- Hinge leaf that carries a 15 g robot wing and takes the push of a heated wire.
- Datum: axis of a 2.5 mm hinge pin along x; y outward, z up.
- Wing: flat underside at z = -2.0, root face at y = 3.65, threads for M1.4 screws at x = ±3.6, y = 6.1. It softens near 80 °C.
- Wire coils round the pin, 2.03 mm outer radius, may reach 120 °C. They leave two gaps 1.5 mm wide, at x = -4.0 and 3.2.
- The wire's runs press up under the plate, y = 2.8 to 9.9, with up to 30 N mm.
- With the wing level, the plate must stop against a fixed face at z = 2.1 that reaches out to y = -2.5. Force: 5 N.
- From level the wing swings up 88°. On the way the plate must clear a fixed underside at z = 3.0 that reaches out to y = -0.7, and a fixed strip below the pin with its top at z = -3.7.
- A spring leg, 0.5 mm thick, presses down on the plate at x = 7.1.
- Pin load: 15 N.
- 20 a year.

The plate sits between a wire at up to 120 °C and a wing that softens near 80, so it must insulate and stay stiff. Phenolic laminate does both, and it mills cleanly in these small numbers.

The leaf is 15 by 8.3 mm and 0.8 mm thick. Along its inner edge stands a rail, 0.8 mm thick and up to 2.5 mm high. The wing's root butts on it, and it screens the root from the coils. It is only 13 mm long, so the spring's leg passes its end and lies flat on the leaf.

Two knuckles, 1.2 mm thick, fit the 1.5 mm gaps with 0.15 mm on each side. Their 2.6 mm bore turns on the pin, with at least 0.8 mm of wall round it. They run on inward to heels 3.4 mm from the axis, which meet the fixed face and stop the wing level.

The heels, the slope above the rail and the bore are cut with the blank on end. The outline, the leaf's upper face and the rail's back and ends are cut with it lying flat, so the corner that takes the wing's root comes out square.

The part in FreeCAD (millimetres):

```python
"""Wing plate. z = 0 is the leaf's upper face; the pin's axis, the brief's datum, lies at y = 4.7, z = 2.0."""

import FreeCAD as App
import Part
from FreeCAD import Vector

PAD_H = 2.5
HINGE_Y = 4.7
HINGE_Z = -0.5
HINGE_BORE = 2.6
WIRE_BEND = 1.0
COIL_R = 1.8
COIL_TURNS = 1.5
COIL_PITCH = 0.5
COIL_L = COIL_TURNS * COIL_PITCH
RUN_GAP = 1.5
SCREW_GAP = 2.7
PLATE_SCREW_X, PLATE_SCREW_Y = 1.5 * RUN_GAP + SCREW_GAP / 2, 10.8
OUTER_Y = HINGE_Y + COIL_R
PLATE_T, PLATE_L, PLATE_IN, PLATE_OUT, PLATE_R = 0.8, 15, OUTER_Y + WIRE_BEND, 15.8, 0.6
PLATE_SCREWS = [(side * PLATE_SCREW_X, PLATE_SCREW_Y) for side in (-1, 1)]
RAIL_L = 13
RAIL_OUT = 8.3
KNUCKLE_X = [x - COIL_L / 2 for x, _ in PLATE_SCREWS]
KNUCKLE_T, KNUCKLE_TOP, KNUCKLE_ROOT, KNUCKLE_CHIN = 1.2, 1.6, 0.8, 3.9
HEEL_Y, HEEL_H = 1.3, 0.7  # with the wing level, the knuckles' heels rest under the fixed face
M14_CLEAR = 1.6


def knuckle_outline():
    """The section of the wing plate's knuckles and rail, as y and z over the plate's upper face: from the underside round the heel to the rail's back."""
    top, rail_top = PAD_H + KNUCKLE_TOP, PAD_H - (RAIL_OUT - PLATE_IN)
    return [(KNUCKLE_CHIN, -PLATE_T), (HEEL_Y, top - HEEL_H), (HEEL_Y, top), (PLATE_IN - KNUCKLE_TOP, top), (RAIL_OUT, rail_top)]


def plate_plan():
    z, height = -2 * PAD_H, 4 * PAD_H
    plan = Part.makeBox(PLATE_L, PLATE_OUT - PLATE_IN, height, Vector(-PLATE_L / 2, PLATE_IN, z))
    plan = plan.makeFillet(PLATE_R, [e for e in plan.Edges if abs(e.CenterOfMass.z) < 0.01])
    knuckles = [Part.makeBox(KNUCKLE_T, PLATE_IN - HEEL_Y, height, Vector(x - KNUCKLE_T / 2, HEEL_Y, z)) for x in KNUCKLE_X]
    plan = plan.fuse(knuckles).removeSplitter()
    roots = []
    for e in plan.Edges:
        c = e.CenterOfMass
        if abs(c.z) < 0.01 and abs(c.y - PLATE_IN) < 0.01 and abs(c.x) < RAIL_L / 2:
            roots.append(e)
    return plan.makeFillet(KNUCKLE_ROOT, roots)


outline = knuckle_outline() + [(RAIL_OUT, -PLATE_T)]
points = [Vector(-RAIL_L / 2, y, z) for y, z in outline]
rail = Part.Face(Part.makePolygon(points + points[:1])).extrude(Vector(RAIL_L, 0, 0))
leaf = Part.makeBox(PLATE_L, PLATE_OUT - PLATE_IN, PLATE_T, Vector(-PLATE_L / 2, PLATE_IN, -PLATE_T))
plate = rail.fuse(leaf).removeSplitter().common(plate_plan())

bore = Part.makeCylinder(HINGE_BORE / 2, PLATE_L, Vector(-PLATE_L / 2, HINGE_Y, PAD_H + HINGE_Z), Vector(1, 0, 0))
holes = [Part.makeCylinder(M14_CLEAR / 2, PLATE_T + 2, Vector(x, y, -PLATE_T - 1)) for x, y in PLATE_SCREWS]
plate = plate.cut([bore] + holes).removeSplitter()

result = plate
Part.show(result)
```
